Please design the neck through which hydraulic oil is poured into a tank. It sits on a vertical steel cover 5 mm thick, over a 40 mm hole; the centre of that hole on the cover's outer face is your datum. The oil stands 66 mm below it at most. A bought push-in breather cap closes the neck: it fits a 44 mm bore, goes in 18 mm, and has a head 72 mm in diameter and 26 mm high. A beam passes 190 mm above the datum and sticks out 7.5 mm past the cover, so oil has to be poured from the front. There is no pressure, only the weight of a funnel or can. The joint must be oil-tight. 30 a year.

The cap asks for a 44 mm bore, so I use 50 × 3 mm tube as it comes, in mild steel that welds to the cover.

A vertical neck can't start from a vertical wall, and a horizontal one can't be poured into. I lean it 40° from the vertical, out to the front. With 165 mm along its axis, the mouth lies 126 mm above the hole and 106 mm in front of the cover. With the cap on, its highest point is about 170 mm up, under the beam, and the cap pulls out forwards.

The foot is sawn at the same slant, so it lies flat on the cover. Its opening there is about 44 × 68 mm and surrounds the 40 mm hole, with one weld seam all round.

The model, in FreeCAD:

```python
"""Filler neck, drawn upright: the origin is the datum on the cover and z runs along the neck's axis. On the cover it leans by NECK_LEAN to the front, which is -Y."""

import FreeCAD as App
import Part
from FreeCAD import Vector

NECK_D = 50
NECK_WALL = 3
NECK_L = 165
NECK_LEAN = 40

outer = Part.makeCylinder(NECK_D / 2, NECK_L + NECK_D, Vector(0, 0, -NECK_D))
bore = Part.makeCylinder(NECK_D / 2 - NECK_WALL, NECK_L + NECK_D, Vector(0, 0, -NECK_D))
neck = outer.cut(bore)

size = 4 * NECK_D
below = Part.makeBox(size, size, size, Vector(-size / 2, -size / 2, -size))
below.rotate(Vector(0, 0, 0), Vector(1, 0, 0), 90 - NECK_LEAN)

result = neck.cut(below)
Part.show(result)
```
